- Endless track for a skid-steered robot of up to 55 kg, on gravel, mud and tarmac.
- Runs round a sprocket and an idler, 369.75 mm between axles; the idler adjusts 24.6 mm in and 25.3 mm out.
- Both carry the belt at radius 87.5 mm, on rims 74 mm wide overall with a 22 mm groove in the middle.
- Sprocket: 26 teeth, pitch radius 90 mm. Each gap takes a lug 13 mm long at its root with 22 degree flanks, and is free down to radius 72 mm.
- The hull's floor is 59.5 mm below the axles and must clear the ground by 35 mm.
- Side plate: 43.5 mm outboard of the track's middle.
- Pull: 522 N from a jammed drive; 600 N in each run with a stone caught.
- The lugs must keep their pitch under that pull.
- 400 a year.

Plain rubber would stretch and lose step with the teeth. I mould natural rubber round an endless aramid cord, 69 mm wide and 1 mm thick, on the pitch line. At 600 N it carries under 9 N per millimetre of width.

The pitch is 2 x pi x 90 / 26 = 21.75 mm, and 60 lugs close the loop at 1305 mm. Each lug is 21 mm wide, 0.5 mm clear on each side of the groove. It is 8 mm high, which leaves 7.5 mm under its tip for dirt.

The belt is 75 mm wide and 5 mm thick. Outside stand 30 rows of three blocks, 7 mm high, which lift the hull's floor to 40 mm. The rows sit over every second lug, with 21.5 mm of bare belt between them on the outside, so that it can bend. The blocks taper to leave the mould.

Six pins at each edge centre the cord during moulding and leave small holes.

CAD program (build123d, mm):

```python
"""Track."""

import math
from build123d import *

SIDES = {1: "right", -1: "left"}
TRACK_W = 75
BELT = 5
PITCH_R = 90
BLOCK_W, BLOCK_ROOT, BLOCK_TOP, BLOCK_H, BLOCK_EDGE = 20, 22, 19, 7, 1
DIMPLE_D, DIMPLE_DEPTH, TREAD_PHASE = 4, 0.8, 7
LUGS, LUG_PITCH, LUG_L, LUG_W, LUG_H, LUG_FLANK, LUG_SIDE = 60, 21.75, 13, 21, 8, 22, 17
TEETH, CORD_W, CORD_T, CORD_PINS, CORD_PIN_D = 26, 69, 1, 6, 2
WHEELBASE = (LUGS - TEETH) / 2 * LUG_PITCH
UP = (Align.CENTER, Align.CENTER, Align.MIN)


def on_loop(run):
    """The place on the track's pitch line this far from the top middle: x along it, z outward."""
    half = WHEELBASE / 2
    lap, run = divmod(run + half, LUGS * LUG_PITCH / 2)
    if run <= WHEELBASE:
        place = Pos(run - half, PITCH_R)
    else:
        place = Pos(half, 0) * Rot(0, 0, -math.degrees((run - WHEELBASE) / PITCH_R)) * Pos(0, PITCH_R)
    return Rot(0, 0, 180 * lap) * place * Rot(-90, 0, 0)


def loop_band(thickness):
    """A band on both sides of the pitch line."""
    with BuildSketch() as band:
        SlotCenterToCenter(WHEELBASE, 2 * PITCH_R + thickness)
        SlotCenterToCenter(WHEELBASE, 2 * PITCH_R - thickness, mode=Mode.SUBTRACT)
    return band.sketch


def make_track_cord():
    """Holds the lugs' pitch under the drive's pull."""
    with BuildPart() as cord:
        extrude(loop_band(CORD_T), CORD_W / 2, both=True)
    return cord.part


with BuildPart() as block:
    with BuildSketch(Plane.XZ):
        flank = [(BLOCK_ROOT / 2, 0), (BLOCK_ROOT / 2, BELT / 2), (BLOCK_TOP / 2, BELT / 2 + BLOCK_H)]
        Polygon(*flank, *[(-x, z) for x, z in flank[::-1]], align=None)
    extrude(amount=BLOCK_W / 2, both=True)
    fillet(block.edges().group_by(Axis.Z)[-1], BLOCK_EDGE)
    with Locations((0, 0, BELT / 2 + BLOCK_H)):
        Hole(DIMPLE_D / 2, DIMPLE_DEPTH)
with BuildPart() as lug:
    with BuildSketch(Plane.XY.offset(-BELT / 2)):
        root = Rectangle(LUG_L, LUG_W)
    with BuildSketch(Plane.XY.offset(-BELT / 2 - LUG_H)):
        Rectangle(*[size - 2 * LUG_H * math.tan(math.radians(angle)) for size, angle in ((LUG_L, LUG_FLANK), (LUG_W, LUG_SIDE))])
    loft(ruled=True)
    extrude(Pos(0, 0, -BELT / 2) * root, BELT / 2)
with BuildPart() as track:
    extrude(loop_band(BELT), TRACK_W / 2, both=True)
    with Locations(*[on_loop(TREAD_PHASE + k * LUG_PITCH) for k in range(0, LUGS, 2)]):
        with GridLocations(0, (TRACK_W - BLOCK_W) / 2, 1, 3):
            add(block.part)
    with Locations(*[on_loop(TREAD_PHASE + k * LUG_PITCH) for k in range(LUGS)]):
        add(lug.part)
    add(make_track_cord(), mode=Mode.SUBTRACT)
    for edge in SIDES:  # pins in the mould's end rings centre the cord, and draw out with them
        with Locations(*[on_loop(k * LUG_PITCH) * Pos(0, edge * CORD_W / 2) * Rot(-90 * edge, 0, 0) for k in range(0, LUGS, LUGS // CORD_PINS)]):
            Cylinder(CORD_PIN_D / 2, (TRACK_W - CORD_W) / 2, align=UP, mode=Mode.SUBTRACT)

result = track.part
```
